- The tilting head of a robot's wrist; holds the tool's drive.
- Datum: wrist centre; x away from the tool, y along the tilt axis to its drive, z up.
- Tilt reducer's output at y = 30: Ø60, M3 threads on 54 every 22.5° from level, 3 mm dowel on the same circle at 33.75° from +x toward +z.
- Opposite, a cheek from y = −36 outward holds a bearing, 25 × 37 × 7, between y = −38 and −45.
- Tool drive's plate on x = −38: Ø70, spigot 58 × 2, eight M3 on 64, the first 22.5° from level.
- Its motor, 40 square and 80 long, goes in from the front. Its sockets stand 5 out of its −y flank, and two plugs, together 15 × 11, enter them along the tilt axis.
- A keyed cable drum snaps into the bearing end with a Ø19.8 sleeve, 8 long. The sleeve ends in barbs 0.5 high and 2 long; the key, on the +x side, is 2.8 wide and 2.7 deep.
- Behind, keep within 49 of the tilt axis.
- A 3 mm gauge blade sets the zero of both axes. It needs a notch 2 deep in the −y side of the front, along x at z = 0.
- 43 N m at peak, 5 kg load. 200 a year.

Two crossed axes and a bearing journal must agree closely in a small space. I mill the head from a 6061 block, from four sides, and need no pattern.

The motor lies in a pocket of 47 by 42 that runs right through. Above and below it stand walls 12 thick. The tilt reducer's screws run the length of these walls from the far side. Only six of its threads line up with them; the next ones, at 45°, would break into the pocket. At 43 N m each M3 carries 43 / 0.027 / 6 = 265 N, close to what its friction holds, and the dowel backs it up.

The journal is a hollow trunnion with a bore of 20. The plugs pass through it, and a groove and a 3 mm notch hold and turn the drum. The rear is rounded to R 33, inside the 49 allowed.

CAD program (FreeCAD, mm):

```python
"""Wrist head. J5 is the tilt axis, and J6 is the axis of the tool's drive."""

import FreeCAD as App
import Part
from FreeCAD import Vector

HEAD_L = 80
NOTCH_W, NOTCH_DEPTH = 3, 2  # a 3 gauge blade enters the two notches of a joint at its zero
PITCH = {3: 0.5}
CLEAR = {3: 3.4}
TIGHT = 0.02  # a dowel's hole grips by this much and the bearing's journal by half of it
FLOAT = 0.3  # axial room of a support bearing, so that it doesn't fight the reducer's own
LEAD = 0.5  # lead-in chamfer


class Wave:
    """Hat-type strain wave unit. Its mounting face is z = 0, and the output looks to +z."""

    def __init__(self, od, pcd, count, screw, out_d, length, out_pcd, out_count, dowel):
        self.od = od
        self.pcd = pcd
        self.count = count
        self.screw = screw
        self.out_d = out_d
        self.length = length
        self.out_pcd = out_pcd
        self.out_count = out_count
        self.dowel = dowel  # diameter and length of the pin that clocks the link to the output


WAVE_17 = Wave(80, 74, 12, 3, 60, 26.5, 54, 16, (3, 8))
WAVE_14 = Wave(70, 64, 8, 3, 50, 23.5, 44, 8, (3, 8))
WAVE_PHASE = 22.5  # of the first output thread
RECESS = 2.5  # a link's recess round a strain wave output
CHEEK_Y = (-48, -38)
J5_Y = 56.5
J5_BEARING = (25, 37, 7)
HEAD_R, HEAD_NEAR, HEAD_NECK, HEAD_POCKET, HEAD_POCKET_R = 33, -33, 26, (-26, 21, 42), 5.5  # the pocket passes the J6 motor's sockets
HEAD_SCREW_ANGLES, HEAD_SCREW_Y, TRUNNION_BORE, TRUNNION_COLLAR = (67.5, 90, 112.5, 247.5, 270, 292.5), -24, 20, 28
DRUM_SLEEVE = (8, 1.2)
DRUM_BARB = (0.5, 2)
DRUM_KEY = 3
J6_ADAPTER_T, J6_ADAPTER_SPIGOT = 6, (58, 2)
TOOL_L = 12.5
J6_S = HEAD_L - TOOL_L - WAVE_14.length


def pos(x, y, z):
    return App.Placement(Vector(x, y, z), App.Rotation())


def turn(axis, angle):
    return App.Placement(Vector(0, 0, 0), App.Rotation(axis, angle))


X, Z = Vector(1, 0, 0), Vector(0, 0, 1)
DOWN, FAR, NEAR = turn(X, 180), turn(X, -90), turn(X, 90)
FRONT = App.Placement(Vector(0, 0, 0), App.Rotation(Vector(0, -1, 0), Vector(0, 0, 1), Vector(-1, 0, 0), "ZXY"))


def spaced(count, first=0):
    return [first + 360 * k / count for k in range(count)]


def ring(place, pcd, angles):
    return [place * turn(Z, a) * pos(pcd / 2, 0, 0) for a in angles]


def rod(d, z0, z1, place):
    return Part.makeCylinder(d / 2, z1 - z0, Vector(0, 0, z0)).transformed(place.toMatrix())


def taper(d0, d1, z0, z1, place):
    return Part.makeCone(d0 / 2, d1 / 2, z1 - z0, Vector(0, 0, z0)).transformed(place.toMatrix())


def drill(places, d, depth):
    """Each place lies at a mouth, with its z out of the metal."""
    return [rod(d, -depth, 0, place) for place in places]


def seat(d, depth, place, lead=LEAD, beyond=0):
    """A bore with a lead-in, from the face at place down. The lead-in can run on beyond the face."""
    return [rod(d, -depth, -lead, place), taper(d, d + 2 * (lead + beyond), -lead, beyond, place)]


TRUNNION_D, TRUNNION_END = J5_BEARING[0] + TIGHT / 2, CHEEK_Y[1] - J5_BEARING[2] - 1
J5_OUT_Y = J5_Y - WAVE_17.length
HEAD_FRONT, HEAD_FAR = J6_S - J6_ADAPTER_T, J5_OUT_Y + RECESS
HEAD_FACE, HEAD_SEAT = pos(-HEAD_FRONT, 0, 0) * FRONT, pos(0, HEAD_FAR, 0) * FAR
TRUNNION_FACE = pos(0, TRUNNION_END, 0) * NEAR
TRUNNION_GROOVE = (TRUNNION_BORE + 2 * DRUM_BARB[0] + 0.2, DRUM_BARB[1] - DRUM_SLEEVE[0] + 0.1, 2.5)  # for the drum's barbs: diameter, start and width


def head_outline():
    corners = [(0, HEAD_R), (-HEAD_NECK, HEAD_R), (-HEAD_NECK, -HEAD_R), (0, -HEAD_R)]
    sides = Part.makePolygon([Vector(x, HEAD_FAR, z) for x, z in corners])
    front = Part.Arc(Vector(0, HEAD_FAR, -HEAD_R), Vector(HEAD_R, HEAD_FAR, 0), Vector(0, HEAD_FAR, HEAD_R))
    return Part.Face(Part.Wire(sides.Edges + [front.toShape()]))


def head_pocket():
    """The J6 motor lies in it."""
    near, far, high = HEAD_POCKET
    length = 2 * HEAD_FRONT
    pocket = Part.makeBox(length, far - near, high, Vector(-HEAD_FRONT, near, -high / 2))
    return pocket.makeFillet(HEAD_POCKET_R, [e for e in pocket.Edges if abs(e.Length - length) < 1e-6])


head = head_outline().extrude(Vector(0, HEAD_NEAR - HEAD_FAR, 0))
collar_end = -CHEEK_Y[1] - FLOAT
head = head.multiFuse([
    rod(WAVE_14.od, HEAD_NECK, HEAD_FRONT, FRONT),
    rod(TRUNNION_COLLAR, -HEAD_NEAR - 1, collar_end, NEAR),
    rod(TRUNNION_D, collar_end, -TRUNNION_END - LEAD, NEAR),
    taper(TRUNNION_D, TRUNNION_D - 2 * LEAD, -TRUNNION_END - LEAD, -TRUNNION_END, NEAR),
]).removeSplitter()

head = head.cut(head_pocket())

# the seams of these two seats lie in the gaps of their lead-ins
for tool in seat(J6_ADAPTER_SPIGOT[0], J6_ADAPTER_SPIGOT[1] + 0.5, HEAD_FACE * turn(Z, 37)):
    head = head.cut(tool)
for tool in seat(WAVE_17.out_d, RECESS, HEAD_SEAT * turn(Z, 151), beyond=3):  # the lead-in runs on through the head's round front
    head = head.cut(tool)

for tool in seat(TRUNNION_BORE, -TRUNNION_END, TRUNNION_FACE):
    head = head.cut(tool)
groove_d, groove_start, groove_w = TRUNNION_GROOVE
head = head.cut(rod(groove_d, groove_start - groove_w, groove_start, TRUNNION_FACE))

# J6 reducer: threads and their tap drills
places = ring(HEAD_FACE, WAVE_14.pcd, spaced(WAVE_14.count, 22.5))
screw, pitch = WAVE_14.screw, PITCH[WAVE_14.screw]
holes = drill(places, screw, 10) + drill(places, screw - pitch, 10 + 2 * pitch)

# J5 output: screws and their heads
places = ring(pos(0, J5_OUT_Y, 0) * FAR, WAVE_17.out_pcd, HEAD_SCREW_ANGLES)
holes += drill(places, CLEAR[WAVE_17.screw], J5_OUT_Y - HEAD_SCREW_Y)
places = ring(pos(0, HEAD_NEAR, 0) * NEAR, WAVE_17.out_pcd, HEAD_SCREW_ANGLES)
holes += drill(places, 6, HEAD_SCREW_Y - HEAD_NEAR)

# The clocking dowel's hole: tight in the link
dowel_d, dowel_l = WAVE_17.dowel
output = pos(0, J5_OUT_Y, 0) * NEAR
places = [p * DOWN for p in ring(output, WAVE_17.out_pcd, [WAVE_PHASE + 180 / WAVE_17.out_count])]
holes += drill(places, dowel_d - TIGHT, dowel_l / 2) + drill(places, dowel_d - 0.2, dowel_l / 2 + 0.6)

for hole in holes:
    head = head.cut(hole)

# serves J5 and J6
head_notch = Part.makeBox(HEAD_FRONT - HEAD_NECK + 4, NOTCH_DEPTH, NOTCH_W,
                          Vector(-HEAD_FRONT - 2, -WAVE_14.od / 2, -NOTCH_W / 2))
trunnion_keyway = Part.makeBox(4, DRUM_KEY, NOTCH_W, Vector(TRUNNION_BORE / 2 - 1, TRUNNION_END, -NOTCH_W / 2))
head = head.cut(head_notch).cut(trunnion_keyway)

result = head.removeSplitter()
Part.show(result)
```
